Under the hinge corner of a 20 kg refrigerator door, this part rests on a 20 mm washer round a fixed 10 mm pin, keeps the hinge block in its notch above, and stops the door at 140°. From the pin's axis, with directions fixed to the door, the front face is 17.5 mm forward and the hinge edge 12.5 mm right; the PVC rail, 4 mm above the washer, has holes for M5 screws 30, 150 and 270 mm left, with a tapped bar behind them. At 140° a fixed block presents a face 12 mm right, from 8 to 20 mm forward and up to 3 mm above the washer, having swung round the rear corner no nearer than 14.4 mm; a grille lies 2.5 mm below the washer's top, the handle may be pulled with 150 N at 568 mm, and 3,000 are needed yearly.

The stop sits very close to the pin, so a modest pull becomes a large force: 150 × 568 / 12.25 = 7 kN. The plate meets the block over 8.5 × 3 mm, which makes 273 MPa. S355 stands that; PVC could not, hence a steel plate under the rail.

It is laser-cut from 4 mm sheet, which just fills the gap over the washer, and zinc-plated. The front edge comes to 1 mm behind the door's face, for the longest lever at the stop.

A long arm spreads the moment over three screws, 240 mm from first to last, so the outer ones put only 355 N each on the rail. Bending is worst through the 10.4 mm pin hole: 85,200 × 15.5 / 7,010 = 188 MPa. From 28.5 mm there the arm narrows to 22 mm, as the moment falls.

The rear corner is rounded to 12 mm about the pin; left square, it would reach 17 mm and hit the block. Countersinks keep the screw heads clear of the grille.

The model, in FreeCAD:

```python
"""Stop plate."""

import math

import FreeCAD as App
import Part
from FreeCAD import Vector

PIVOT_V = 17.5
PIN_D = 10
STOP_THICK = 4
STOP_R = 12
SCREW_R = 5.5 / 2
COUNTERSINK = 11.2
STOP_BAR, STOP_MID, STOP_PITCH = (17, 260, 5), 150, 120
STOP_SCREWS = [Vector(k * STOP_PITCH - STOP_MID, 0, 0) for k in (-1, 0, 1)]

end = -STOP_MID - STOP_BAR[1] / 2
mid = STOP_R * math.sqrt(0.5)
sides = Part.makePolygon([
    Vector(0, STOP_R, 0),
    Vector(end, STOP_R, 0),
    Vector(end, -10, 0),
    Vector(-40, 1 - PIVOT_V, 0),
    Vector(STOP_R, 1 - PIVOT_V, 0),
    Vector(STOP_R, 0, 0),
])
corner = Part.Arc(Vector(STOP_R, 0, 0), Vector(mid, mid, 0), Vector(0, STOP_R, 0)).toShape()
outline = Part.Wire(sides.Edges + [corner])
plate = Part.Face(outline).extrude(Vector(0, 0, STOP_THICK))
plate = plate.cut(Part.makeCylinder(PIN_D / 2 + 0.2, STOP_THICK))

# 90 degree countersinks, open at the underside
sink_depth = COUNTERSINK / 2 - SCREW_R
for p in STOP_SCREWS:
    plate = plate.cut(Part.makeCylinder(SCREW_R, STOP_THICK, p))
    plate = plate.cut(Part.makeCone(COUNTERSINK / 2, SCREW_R, sink_depth, p))

result = plate
Part.show(result)
```
